Two pipe ends on the back of a curing oven, one for temperature survey leads and one for the exhaust, need a vacuum-type flange that takes standard KF25 parts to ISO 2861: a centring ring of 26 mm with its O-ring, and a clamp that closes on 15 degree backs and reaches 6 mm behind the sealing face. The flange ends a tube of 28 mm outside and 24 mm bore that comes out of the chamber's wall, with its sealing face 147 mm from that wall, and a bulkhead with a 44 mm hole is later slid over it. Up to 150 L/min of nitrogen, measured cold, leaves at as much as 350 °C with NMP solvent in it, and the loss should be small beside the 270 Pa that the chamber holds; 240 flanges a year.

An O-ring seals only on a smooth, true face, so this is a turned part. Stainless 304 withstands the hot solvent and welds to the tube. The weld end is turned first. The sealing face and its recess come last, in one chucking, so they are true to each other.

- **Flange end:** 40 mm across, with a 3 mm rim, a 15 degree back and a recess of 26.2 x 2.5 mm. These are the KF25 sizes, and 40 mm passes the bulkhead's hole.
- **Bore:** 24 mm, flush with the tube. At 350 °C the purge swells to 5.3 L/s and runs at 0.0053 / 0.000452 = 12 m/s. Its dynamic pressure is 0.5 x 0.55 x 12² = 40 Pa, well under 270.
- **Length:** 20 mm overall. The 28 mm neck puts the weld 14 mm beyond the clamp and away from the sealing face.

CAD program (CadQuery, mm):

```python
"""Mapping port. The exhaust leaves by a second one.
The origin is in the middle of the sealing face, and z runs along the neck toward the chamber's wall."""

import math
import cadquery as cq

WALL = 2
KF_LENGTH = 20
KF_TUBE = 28


def kf_outline(length, bore):
    """KF25 to ISO 2861: 40 outside, recess 26.2 x 2.5, rim 3, back at 15 degrees."""
    return cq.Workplane("XZ").polyline([
        (bore / 2, 2.5), (13.1, 2.5), (13.1, 0), (20, 0), (20, 3),
        (KF_TUBE / 2, 3 + (20 - KF_TUBE / 2) * math.tan(math.radians(15))),
        (KF_TUBE / 2, length), (bore / 2, length),
    ]).close()


port = kf_outline(KF_LENGTH, KF_TUBE - 2 * WALL).revolve(360, (0, 0, 0), (0, 1, 0))

result = port
```
